Two identical walls carry the wheels of a small duct crawler and close its IP54 box; 240 are needed a year. Measured from the middle of the inner face's lower edge, each meets a 10 mm floor (M4 threads at 0 and ±70, 3 mm dowels standing 5 mm proud at ±50, all 5 up), end plates at ±92 (M4 screws 6 and 74.5 up), a deck 79 up (M4 screws at 0 and ±70, on one wall only a 3 mm dowel at 35), two bearing housings at ±61.85, 34 up (27.96 mm spigot 4.5 long, 47 mm flange, four M3 screws on a 39 mm circle) and a chain tensioner (M3 screws at ±16, 60.3 up). The wheels turn 11 mm outside the inner face, and each pushes up with at most 110 N, 34.5 mm out.

Everything on the crawler's side hangs on this plate, so its thickness comes first. At 9 mm, an M4 thread in the edge keeps 2.5 mm of metal on each side, and the wheels still clear the plate by 2 mm. The housings' M3 holes are drilled 7.6 deep and so stay blind, which keeps water out. An O-ring groove round each 28 mm bore seals the housing.

I mill it from 6061 plate with both bores in one set-up, because their distance sets the chain's tension. The wheel loads are small for such a plate, so a pocket 72 × 36 and 6 deep in the inner face saves about 41 g.

One floor dowel enters a round hole and the other a slot 4 mm long, so their spacing may vary while the plate still cannot turn. The floor screws' countersinks clear the housing flanges by 2.6 mm.

The part in build123d (millimetres):

```python
"""Side plate. Origin: middle of the inner face's lower edge; y is up, z outward."""

import math
from build123d import *

BODY_W, BODY_L = 110, 196
GROUND_CLEAR = 23
WALL_H = 79
END_T = 6
SIDE_T = 9
FLOOR_T = 10
INNER_L = BODY_L - 2 * END_T
SCREW_X = (BODY_W - SIDE_T) / 2
LONG_SCREWS = (-70, 0, 70)  # along deck and floor
END_SCREW_LOW, END_SCREW_HIGH = 6, WALL_H - 4.5
COUNTERSINK = 8  # for DIN 965 M4
SIDE_DOWELS = (-50, 50)
SIDE_POCKET = (72, 36, 6, 7, 30)  # length, height, depth, corner radius, middle above the lower edge
DOWEL_D = 3
DOWEL_HOLE = 5.5
DOWEL_SLOT = (4, 3.02)  # length and width: the second dowel of a pair enters a slot that points at the first, so their distance may scatter
DECK_KEY = (SCREW_X, 35)
CORE = {2: 1.6, 3: 2.5, 4: 3.3, 6: 5, 8: 6.8}
CLEARANCE = {2: 2.4, 3: 3.4, 4: 4.5, 6: 6.6}
M3_SHORT = (3, 5.3, 6.1)
M3_FLANGE = (3, 6.8, 7.6)
M4_LONG = (4, 11.5, 13)
O_RING_GLAND = (2.1, 1.15)  # width and depth for a cord of 1.5
TYRE_D = 114
AXLE_Z = TYRE_D / 2
SPIGOT_D = 28
HOUSING_PCD = 39
CHAIN_PITCH = 6.35
SPROCKET_TEETH = 13
CHAIN_H = 6
WHEELBASE = 123.7  # 0.125 under the chain's own centres, so that it is never tight
PITCH_R = CHAIN_PITCH / 2 / math.sin(math.pi / SPROCKET_TEETH)
SLIPPER_SCREWS = (-16, 16)
SLIPPER_SCREW_H = 10
SLIPPER_Z = AXLE_Z + PITCH_R + CHAIN_H / 2 + 0.05
DOWN = (Align.CENTER, Align.CENTER, Align.MAX)


def hole(d, depth):
    Cylinder(d / 2, depth, align=DOWN, mode=Mode.SUBTRACT)


def tapped(thread, depth, drilled):
    hole(thread, depth)
    hole(CORE[thread], drilled)


def sink(d, mouth):
    """A 90 degree countersink or lead-in at the mouth of a hole."""
    Cone(d / 2, mouth / 2, (mouth - d) / 2, align=DOWN, mode=Mode.SUBTRACT)


def countersunk(depth):
    hole(CLEARANCE[4], depth)
    sink(CLEARANCE[4], COUNTERSINK)


def facing(way, *points):
    """Places for holes in a face that looks that way."""
    return Locations(*[Plane(origin=p, z_dir=way).location for p in points])


def dowel_pair(way, first, second):
    """In a face that looks that way: a reamed hole that places the piece, and a slot that keeps it from turning."""
    with facing(way, first):
        hole(DOWEL_D, DOWEL_HOLE)
    with BuildSketch(Plane(origin=second, x_dir=Vector(second) - Vector(first), z_dir=way), mode=Mode.PRIVATE) as slot:
        SlotOverall(*DOWEL_SLOT)
    extrude(slot.sketch, amount=-DOWEL_HOLE, mode=Mode.SUBTRACT)


length, height, depth, radius, middle = SIDE_POCKET
with BuildPart() as side:
    Box(INNER_L, WALL_H, SIDE_T, align=(Align.CENTER, Align.MIN, Align.MIN))
    with BuildSketch():
        with Locations((0, middle)):
            RectangleRounded(length, height, radius)
    extrude(amount=depth, mode=Mode.SUBTRACT)
    with Locations(*[(end * WHEELBASE / 2, AXLE_Z - GROUND_CLEAR, SIDE_T) for end in (-1, 1)]):
        hole(SPIGOT_D, SIDE_T)
        hole(SPIGOT_D + 2 * O_RING_GLAND[0], O_RING_GLAND[1])
        with PolarLocations(HOUSING_PCD / 2, 4, 45):
            tapped(*M3_FLANGE)
    with Locations(*[(x, FLOOR_T / 2, SIDE_T) for x in LONG_SCREWS]):
        countersunk(SIDE_T)
    dowel_pair((0, 0, -1), *[(x, FLOOR_T / 2, 0) for x in SIDE_DOWELS])
    with facing((0, 0, -1), *[(x, SLIPPER_Z + SLIPPER_SCREW_H - GROUND_CLEAR, 0) for x in SLIPPER_SCREWS]):
        tapped(*M3_SHORT)
    with facing((0, 1, 0), *[(x, WALL_H, SIDE_T / 2) for x in LONG_SCREWS]):
        tapped(*M4_LONG)
    with facing((0, 1, 0), (DECK_KEY[1], WALL_H, SIDE_T / 2)):
        hole(DOWEL_D, DOWEL_HOLE)
    for end in (-1, 1):
        with facing((end, 0, 0), *[(end * INNER_L / 2, y, SIDE_T / 2) for y in (END_SCREW_LOW, END_SCREW_HIGH)]):
            tapped(*M4_LONG)

result = side.part
```
